Main frame of a 95 g indoor quadcopter, 300 a year. Datum: centre of the deck's top, x to the nose, z up, mm.
- Rear motors: faces centred at (-53.8, ±29.3, -0.4), shafts leaning 20° outward, four M2 screws on a 9 circle; 1.5 N thrust, 18 N in a fall.
- Top plate, 2 thick, underside at z 14.5: on three M2 posts with 5 mm feet at (0, ±23.6) and (-24.2, 0). Its front edge, near x 27 at y ±10 to ±13, must be held without screws.
- Flight board: M2 screws 18 from the centre on both axes; grommets start at z 2.3.
- Camera unit, 19.5 wide over its cradle: pivots at x 38.7, z 5.7 on an M2 screw from each side, and tilts by hand from 20° down to 35° up, between stops on the frame.
- Battery 45 x 20 x 13 under the belly, with an 8 mm strap.
- Antenna rod, 3 diameter, across the tail at x -51.6, z -2; goes in without tools, with two silicone bushes on it, 6.5 diameter and 5.5 long, at y ±6.8.
- XT30 power plug, 10.2 x 5.2 in section: under the left wing, mouth to the tail, the centre of its front end at (-3, 18, -9.7); a 2.5 mm cable tie holds it, and its two leads rise through the wing to the flight board.
- Radio receiver 10 x 10 x 2.2, sunk into the deck at x 7.5; its antenna, 1.1 diameter, runs out to the right at x -0.8, z -4.1.
- Three 0.9 mm wires from each rear motor, held beside the side bar's inner face.
- Screws pull with 200 N.

Leaning motor faces, a camera cage and a battery bay in one light piece mean undercuts on every side. Powder-printed PA12 forms them without supports or a mould, which 300 a year wouldn't repay.

The deck is 3.7 mm thick over the battery. Rails on both sides reach up to 3.2 mm lower and leave a bay 20.6 mm wide; the strap passes through an arch over a bar in the floor. The rear motor pads are 2.8 mm thick. Behind each motor screw is a 5.4 mm recess for a 5 mm washer: 200 N then presses with 13 MPa, which nylon bears without much creep.

Two 3 mm cheeks, 20 mm apart, carry the camera's pivot, and a bridge with gussets ties their tops. A fork in each cheek takes the plate's edge with 0.25 mm of play above and below. Bosses 2.3 mm high hold threaded inserts for the flight board. The antenna snaps into a 3.3 mm channel through a 2.6 mm mouth.

CAD program (CadQuery, mm):

```python
"""Lower body."""

import math
import cadquery as cq

BATTERY, BATTERY_R = (45, 20, 13), 2  # 3S 300 mAh pack
STRAP_W = 8
STRAP_X = -8
ARCH_Y, ARCH_TOP, ARCH_R, STRAP_BAR_TOP, STRAP_BAR_T = 11.4, -1.1, 4, -2.7, 1.6  # the strap is pushed through this arch from below, over a bar
GRIP_T = 1
FLOOR_T, WING_T, TAIL_T, KEEL = 3.7, 1.9, 3.7, 6.9
POST_L = 14.5
FOOT_D = 5
POSTS = [(0, 23.6), (0, -23.6), (-24.2, 0)]
PLATE_T = 2
UNDER = POST_L  # the plate's underside
TOP = UNDER + PLATE_T
M2_LOOSE = 2.4
WASHER_T = 0.3
HEAD_ROOM = 5.4
INSERT_D, INSERT_L = 3, 3
FRONT = (32.5, 46.5)
REAR, REAR_LEAN, REAR_SWEEP = (-53.8, 29.3, -0.4), 20, 24  # the rear shafts lean outward
MOTOR_PCD, PAD_W, PAD_BORE, PAD_R, REAR_PAD_T = 9, 11, 4.8, 1.8, 2.8  # motor face: 4 x M2 on a 9 circle
DIAMOND = 29  # half diagonal of the top plate's centre
STACK = 25.5  # standard 25.5 x 25.5 M2 board pattern
STACK_R = round(STACK / math.sqrt(2), 2)
CHEEK_IN, CHEEK_OUT, BAY_Y = 10, 13, 10.3
HULL = [(22.3, 0), (22.3, 4), (20.3, 8), (17.5, CHEEK_OUT), (-3.6, CHEEK_OUT), (-40, 26.5), (-47, 26.5), (-48.5, 21), (-48, 12), (-48, 0)]
BELLY = [(-13, -KEEL), (-25, -5.4), (-37, -TAIL_T)]
WING_DIAMOND, WING_Y = 28.6, 26.4
TAIL_WINDOW = [(-43.7, 5.4, 2), (-35, 6, 12), (-26, 9.2, 10), (-20.6, 16, 0.6), (-31, 21, 20), (-43.7, 22.8, 3.2)]  # x, y, radius
HORN_RAMP = [(-36, 0), (-26, 2.3), (-19.8, 6)]
HORN_FOOT = [(-19.3, 3), (-17.4, 0.8), (-14.3, 0)]
HORN_PLAN = [(-36, 3), (-30, 3), (-19.8, 12), (-14, 12), (-14, 16.8), (-36, 25)]
HORN_NOTCH = [(-22.4, 20.6), (-19.8, 16), (-12.4, 16), (-12.4, 20.6)]
HORN_FACETS = [(-36, 25.2, -0.4), (-28.9, 22.5, -0.9), (-22.6, 20.2, -4), (-20.6, 17.2, 5.6)]  # three on the flank, and the crest
ARM = [(-38.6, 25.9), (-42, 28.3), (-47.2, 32.1), (-51.7, 22.6), (-48.4, 20.4), (-45.5, 18.5)]
ARM_RAMP = [(-47.8, 21.5, 2.4), (-40.6, 26.8, 0.5), (-44.6, 20.8, 0)]
FORK_PLAY = 0.25  # over and under the plate
CHEEK = [(14, -KEEL, 0), (41, -KEEL, 5), (47.8, 11.9, 1), (42.2, 14, 1.5), (39.4, 13.1, 0), (38.4, 15.4, 1.2), (29, 17.9, 6), (24, 17.9, 1.5),
         (22.2, TOP + FORK_PLAY, 0), (27.9, TOP + FORK_PLAY, 0), (27.9, UNDER - FORK_PLAY, 0), (25.3, UNDER - FORK_PLAY, 0), (26.3, 12, 1), (30.5, 10.2, 4), (33.4, 6, 3),
         (28, -1, 1), (20, -1, 0), (17, 0, 0), (14, 0, 0)]  # x, z, radius; the fork takes the plate's front edge
CHEEK_POCKET = [(27.8, -6.05, 1.2), (40.4, -6.05, 4), (45.3, 7.6, 0.3), (39, 2.8, 15), (30.3, -2.3, 3)]
CHEEK_POCKET_FLOOR = [(30, -6.05, 1), (40.4, -6.05, 4), (44.4, 5.2, 0.3), (39, 1.3, 15), (31.8, -2.9, 2.5)]
CHEEK_POCKET_DEPTH, CHEEK_INNER_DEPTH = 1.5, 0.6
CHEEK_SLOT = [(31.4, -6.05, 0.5), (38, -6.05, 2), (40, -3.4, 0.4), (33, -3.4, 1.5)]
BRIDGE = [(x, 17.9 - 2.5 * (x - 29) / 9.4) for x in (30.8, 36.8)] + [(36.3, 14.4), (30.2, 15.6)]  # flush with the cheeks' top
GUSSET_Y, GUSSET_L, GUSSET_T = 4.5, 7.3, 3
ANTENNA_X = -51.6
ANTENNA_Z = -2
ANTENNA_YS = (-16, 13)
SOCKET_Y, SOCKET_W, SOCKET_L, SOCKET_R, EAR_TOP, EAR_BOTTOM = 6.8, 6.4, 7.6, 2.8, 0.5, -TAIL_T
CHANNEL_D, CHANNEL_MOUTH = 3.3, 2.6  # the antenna snaps through the mouth
EAR = [(-46.5, 0), (-46.5, 13), (-56, 13, 4), (-56, 4.2, 3), (-52.3, 0)]
BOSS_D, BOSS_H = 6, 2.3  # carry the flight board
RECEIVER, RECEIVER_X, RECEIVER_SINK = (10, 10, 2.2), 7.5, 2.4
ROD_X, ROD_Z, ROD_D, ROD_YS = -0.8, -4.1, 1.1, (-34.4, -8)  # the receiver's antenna
XT30_W = 10.2
XT30_H = 5.2
XT30_GROOVE_X, XT30_GROOVE_W, XT30_GROOVE_DEPTH = 4, 3, 0.5  # the finger groove in each of its wide faces
XT30_AT, HOLDER_XS, HOLDER_WALL, HOLDER_PLAY = (-3, 18, -9.7), (0.6, 8), 1.2, 0.2  # under the left wing, mouth to the tail
TIE_T = 1
TIE_BAR_T = 1.5
SHRINK_T = 0.3
SHRINK_LAP = 2
LEAD_NOTCH = [(6.2, 13.2, 1), (10.4, 13.2, 1), (10.4, 22, 0), (8, 22, 0), (3.6, 17.4, 1), (3.6, 15.4, 1)]  # the power leads slip in from the wing's edge
CLIP_AT, CLIP_SWEEP, CLIP_BORE, CLIP_WALL, CLIP_L, CLIP_MOUTH = (-33, 19.9, -3.6), 14, 2.4, 0.9, 3, 0.8  # holds a rear motor's wires
PIVOT = (38.7, 5.7)
CAMERA_DIP = 20
PIVOT_SINK = WASHER_T  # seat of the pivot screw's washer in the cheek; drawn tight, the screw stays clear of its thread's floor
CRADLE_PLAY = 0.25
CRADLE_R = 2.9
SADDLE_ANGLES = (228, 260)
SADDLE_R = 5.2
SADDLE_T = 1.5


def sin(degrees):
    return math.sin(math.radians(degrees))


def cos(degrees):
    return math.cos(math.radians(degrees))


def tan(degrees):
    return math.tan(math.radians(degrees))


def rounded(corners):
    """A sketch through (x, y) or (x, y, radius) corners."""
    sketch = cq.Sketch().polygon([c[:2] for c in [*corners, corners[0]]])
    for x, y, *radius in corners:
        if radius and radius[0]:
            sketch = sketch.reset().vertices(cq.selectors.NearestToPointSelector((x, y, 0))).fillet(radius[0])
    return sketch.reset()


def polar(radius, degrees):
    return radius * cos(degrees), radius * sin(degrees)


def level(z):
    """A workplane at height z, which extrudes upward."""
    return cq.Workplane("XY", origin=(0, 0, z))


def across(y):
    """A workplane at y which has the craft's x and z, and which extrudes toward -y."""
    return cq.Workplane("XZ", origin=(0, y, 0))


def station(x):
    """A workplane at x which has the craft's y and z, and which extrudes toward +x."""
    return cq.Workplane("YZ", origin=(x, 0, 0))


REAR_PAD = cq.Plane(REAR, (1, 0, 0), (0, sin(REAR_LEAN), cos(REAR_LEAN)))
BOARD_SCREWS = [(STACK_R, 0), (0, STACK_R), (-STACK_R, 0), (0, -STACK_R)]


def horn():
    """The left side bar's ramp, which rises to a crest beside the flight board."""
    return (
        across(0)
        .moveTo(*HORN_RAMP[0])
        .threePointArc(*HORN_RAMP[1:])
        .lineTo(*HORN_FOOT[0])
        .threePointArc(*HORN_FOOT[1:])
        .lineTo(HORN_FOOT[-1][0], -1)
        .lineTo(HORN_RAMP[0][0], -1)
        .close()
        .extrude(-WING_Y)
        .intersect(level(-TOP).placeSketch(rounded(HORN_PLAN)).extrude(2 * TOP))
    )


def rear_arm():
    """The left arm with its leaning motor pad."""
    a, b, c = [cq.Vector(*p) for p in ARM_RAMP]
    ramp = cq.Plane(a, normal=(c - a).cross(b - a))
    outline = cq.Sketch().rect(PAD_W + 1, PAD_W, angle=-REAR_SWEEP).vertices().fillet(PAD_R).reset()
    arm = level(-TAIL_T).placeSketch(rounded(ARM)).extrude(2 * TAIL_T)
    for plane in (REAR_PAD, ramp):
        arm = arm.cut(cq.Workplane(plane).rect(2 * DIAMOND, 2 * DIAMOND).extrude(DIAMOND))
    return arm.union(cq.Workplane(REAR_PAD).placeSketch(outline).extrude(-REAR_PAD_T))


def cheek():
    """The left camera cheek with its pockets, its half of the bridge, its gusset and the cradle's saddle."""
    thickness = CHEEK_OUT - CHEEK_IN
    lean = cq.Plane((BRIDGE[1][0], 0, BRIDGE[1][1]), (0, 1, 0), (cos(CAMERA_DIP), 0, -sin(CAMERA_DIP)))
    tilt = cq.Plane((PIVOT[0], CHEEK_IN + CHEEK_INNER_DEPTH, PIVOT[1]), (cos(CAMERA_DIP), 0, -sin(CAMERA_DIP)), (0, -1, 0))
    pocket = (
        across(CHEEK_OUT)
        .placeSketch(rounded(CHEEK_POCKET), rounded(CHEEK_POCKET_FLOOR).moved(cq.Location(cq.Vector(0, 0, CHEEK_POCKET_DEPTH))))
        .loft()
    )
    gusset = [(GUSSET_Y, -0.6), (GUSSET_Y, -1.2), (CHEEK_IN, -GUSSET_L), (CHEEK_IN, -0.6)]
    inner, (start, end) = CRADLE_R + CRADLE_PLAY, SADDLE_ANGLES
    middle = (start + end) / 2
    saddle = (
        cq.Workplane(tilt)
        .moveTo(*polar(inner, start))
        .threePointArc(polar(inner, middle), polar(inner, end))
        .lineTo(*polar(SADDLE_R, end))
        .threePointArc(polar(SADDLE_R, middle), polar(SADDLE_R, start))
        .close()
        .extrude(SADDLE_T + CHEEK_INNER_DEPTH)
    )
    return (
        across(CHEEK_IN).placeSketch(rounded(CHEEK)).extrude(-thickness)
        .cut(pocket)
        .cut(across(CHEEK_IN).placeSketch(rounded(CHEEK_POCKET_FLOOR)).extrude(-CHEEK_INNER_DEPTH))
        .cut(across(CHEEK_IN).placeSketch(rounded(CHEEK_SLOT)).extrude(-thickness))
        .union(across(0).placeSketch(rounded(BRIDGE)).extrude(-CHEEK_IN))
        .union(cq.Workplane(lean).placeSketch(rounded(gusset)).extrude(-GUSSET_T))
        .union(saddle)
        .cut(across(CHEEK_OUT).center(*PIVOT).circle(M2_LOOSE / 2).extrude(thickness))
        .cut(across(CHEEK_OUT).center(*PIVOT).circle(HEAD_ROOM / 2).extrude(PIVOT_SINK))
    )


def strap_line():
    """Corners of the strap's inner face, across the craft: over its bar, down at 45 degrees, and round the pack."""
    side, top = BATTERY[1] / 2, -FLOOR_T - GRIP_T
    shoulder = top - BATTERY_R * (2 - math.sqrt(2))
    half = [(side + shoulder - STRAP_BAR_TOP, STRAP_BAR_TOP, STRAP_BAR_T / 2), (side, shoulder, BATTERY_R), (side, top - BATTERY[2], BATTERY_R)]
    return half + [(-y, z, radius) for y, z, radius in reversed(half)]


def plug_holder():
    """Seat of the power plug, in the plug's coordinates: a key lies in its groove, and two walls flank it."""
    start, end = HOLDER_XS
    face, side, wing = XT30_H / 2, XT30_W / 2 + HOLDER_PLAY, -WING_T - XT30_AT[2]
    outer, roof = side + HOLDER_WALL, face + SHRINK_T + HOLDER_PLAY
    seat, walls = SHRINK_LAP + HOLDER_PLAY, XT30_GROOVE_X + XT30_GROOVE_W / 2
    block = [(-outer, roof), (outer, roof), (outer, wing), (0.5, wing), (-outer, face + TIE_BAR_T)]
    part = station(start).placeSketch(rounded(block)).extrude(end - start)
    part = part.union(station(seat).center(0, (face + roof) / 2).rect(2 * outer, roof - face).extrude(end - seat))
    for s in (1, -1):
        wall = [(s * side, face), (s * side, -1), (s * (side + 0.4), -1.4), (s * outer, -1.4), (s * outer, face)]
        part = part.union(station(walls).placeSketch(rounded(wall)).extrude(end - walls))
    key = level(face).center(XT30_GROOVE_X, 0).rect(XT30_GROOVE_W - 2 * HOLDER_PLAY, XT30_W).extrude(-XT30_GROOVE_DEPTH)
    return part.union(key)


def tie_way():
    """Way of the plug's cable tie round its bar, in the plug's coordinates."""
    start, bar = XT30_GROOVE_X - XT30_GROOVE_W / 2, XT30_H / 2 + TIE_BAR_T
    core = [(XT30_W / 2, bar, 0.6), (XT30_W / 2, -XT30_H), (-XT30_W / 2, -XT30_H), (-XT30_W / 2, bar, 0.6)]
    return (
        station(start)
        .center(0, bar + TIE_T + 0.4 - XT30_H / 2)
        .rect(2 * (XT30_AT[1] - ARCH_Y + 0.5), XT30_H)
        .extrude(XT30_GROOVE_W)
        .cut(station(start).placeSketch(rounded(core)).extrude(XT30_GROOVE_W))
    )


def at_plug(part):
    """The part, brought from the plug's coordinates to the craft's."""
    return part.rotate((0, 0, 0), (0, 0, 1), 180).translate(XT30_AT)


first, second, third, crest = HORN_FACETS

# Hull, with a belly that rises to the tail, and the wing that carries a side post
body = level(0).placeSketch(rounded(HULL)).extrude(-KEEL)
body = body.cut(across(0).placeSketch(rounded([*BELLY, (REAR[0], -TAIL_T), (REAR[0], -KEEL)])).extrude(-FRONT[1]))
tab = WING_DIAMOND - WING_Y
wing = [(WING_DIAMOND - CHEEK_OUT, CHEEK_OUT), (tab, WING_Y, 1.5), (-tab, WING_Y, 1.5), (CHEEK_OUT - WING_DIAMOND, CHEEK_OUT)]
body = body.union(level(0).placeSketch(rounded(wing)).extrude(-WING_T))
body = body.union(horn())
body = body.cut(level(-WING_T).placeSketch(rounded(HORN_NOTCH)).extrude(TOP))
for facet in ((first, second, crest), (second, third, crest)):
    triangle = cq.Face.makeFromWires(cq.Wire.makePolygon([cq.Vector(*p) for p in facet], close=True))
    body = body.cut(cq.Workplane(obj=cq.Solid.extrudeLinear(triangle, cq.Vector(0, KEEL, 0))))
body = body.union(rear_arm())
body = body.cut(level(-TOP).placeSketch(rounded(TAIL_WINDOW)).extrude(2 * TOP))

# Battery bay between two rails
body = body.cut(level(-FLOOR_T).rect(4 * DIAMOND, 2 * BAY_Y).extrude(-KEEL))
body = body.union(cheek())

# Tail socket, and the antenna's channel, open below
body = body.union(level(EAR_BOTTOM).placeSketch(rounded(EAR)).extrude(EAR_TOP - EAR_BOTTOM))
body = body.cut(across(0).placeSketch(rounded([(EAR[0][0] - 2, EAR_TOP), (EAR[0][0], 0), (EAR[0][0], EAR_TOP)])).extrude(-EAR[1][1]))
body = body.cut(cq.Workplane("XY").box(SOCKET_W, SOCKET_L, 2 * KEEL).edges("|Z").fillet(SOCKET_R).translate((ANTENNA_X, SOCKET_Y, 0)))
body = body.cut(across(0).center(ANTENNA_X, ANTENNA_Z).circle(CHANNEL_D / 2).extrude(ANTENNA_YS[0]))
body = body.cut(across(0).center(ANTENNA_X, ANTENNA_Z - TAIL_T / 2).rect(CHANNEL_MOUTH, TAIL_T).extrude(ANTENNA_YS[0]))

# Motor face, with room for the screw heads
motor_screws = (MOTOR_PCD / 2, 45 - REAR_SWEEP, 360, 4)
body = body.cut(cq.Workplane(REAR_PAD).workplane(offset=-KEEL).circle(PAD_BORE / 2).extrude(2 * KEEL))
body = body.cut(cq.Workplane(REAR_PAD).workplane(offset=-KEEL).polarArray(*motor_screws).circle(M2_LOOSE / 2).extrude(2 * KEEL))
body = body.cut(cq.Workplane(REAR_PAD).workplane(offset=-REAR_PAD_T).polarArray(*motor_screws).circle(HEAD_ROOM / 2).extrude(-KEEL))

# Clip for the rear motor's wires, which are pressed in from below one by one
clip_r = CLIP_BORE / 2 + CLIP_WALL
clip = cq.Workplane(cq.Plane(CLIP_AT, (sin(CLIP_SWEEP), cos(CLIP_SWEEP), 0), (cos(CLIP_SWEEP), -sin(CLIP_SWEEP), 0))).workplane(offset=-CLIP_L / 2)
body = body.union(
    clip.circle(clip_r).extrude(CLIP_L)
    .union(clip.center(clip_r / 2, clip_r / 2).rect(clip_r, clip_r).extrude(CLIP_L))
    .cut(clip.circle(CLIP_BORE / 2).extrude(CLIP_L))
    .cut(clip.center(0, -CLIP_BORE / 2).rect(CLIP_MOUTH, CLIP_BORE).extrude(CLIP_L))
)
body = body.union(body.mirror("XZ"))

# Arch and bar for the strap
arch = [(ARCH_Y, ARCH_TOP, ARCH_R), (ARCH_Y, -KEEL), (-ARCH_Y, -KEEL), (-ARCH_Y, ARCH_TOP, ARCH_R)]
body = body.cut(station(STRAP_X - STRAP_W / 2 - 0.4).placeSketch(rounded(arch)).extrude(STRAP_W + 0.8))
body = body.union(
    station(STRAP_X - STRAP_W / 2 - 0.9)
    .center(0, STRAP_BAR_TOP - STRAP_BAR_T / 2)
    .slot2D(2 * strap_line()[0][0] - STRAP_BAR_T * tan(22.5) + STRAP_BAR_T, STRAP_BAR_T)
    .extrude(STRAP_W + 1.8)
)

# Bosses for the flight board's inserts
body = body.union(level(0).pushPoints(BOARD_SCREWS).circle(BOSS_D / 2).extrude(BOSS_H))
body = body.cut(level(-KEEL).pushPoints(BOARD_SCREWS).circle(M2_LOOSE / 2).extrude(2 * KEEL))
body = body.cut(level(BOSS_H).pushPoints(BOARD_SCREWS).circle(INSERT_D / 2).extrude(-INSERT_L))

# Seats of the three posts
body = body.cut(level(0).pushPoints(POSTS).circle(FOOT_D / 2 + 0.2).extrude(BOSS_H))
body = body.cut(level(-KEEL).pushPoints(POSTS).circle(M2_LOOSE / 2).extrude(2 * KEEL))
body = body.cut(level(-WING_T).center(*POSTS[2]).circle(HEAD_ROOM / 2).extrude(-KEEL))

# Receiver's pocket, and the way of its antenna through floor and rail, open below
body = body.cut(level(0).center(RECEIVER_X, 0).rect(RECEIVER[0] + 0.6, RECEIVER[1] + 0.6).extrude(-RECEIVER_SINK))
body = body.cut(level(-KEEL).center(ROD_X, ROD_YS[1] + 3).rect(3, 8).extrude(2 * KEEL))
body = body.cut(
    across(ROD_YS[1])
    .center(ROD_X, ROD_Z - KEEL / 2 - 0.1)
    .slot2D(KEEL + ROD_D + 0.3, ROD_D + 0.3, 90)
    .extrude(CHEEK_OUT)
)

# Holder of the power plug, the way of its cable tie, and the notch for its leads
body = body.union(at_plug(plug_holder()))
body = body.cut(at_plug(tie_way()))
body = body.cut(level(0).placeSketch(rounded(LEAD_NOTCH)).extrude(-KEEL))

result = body
```
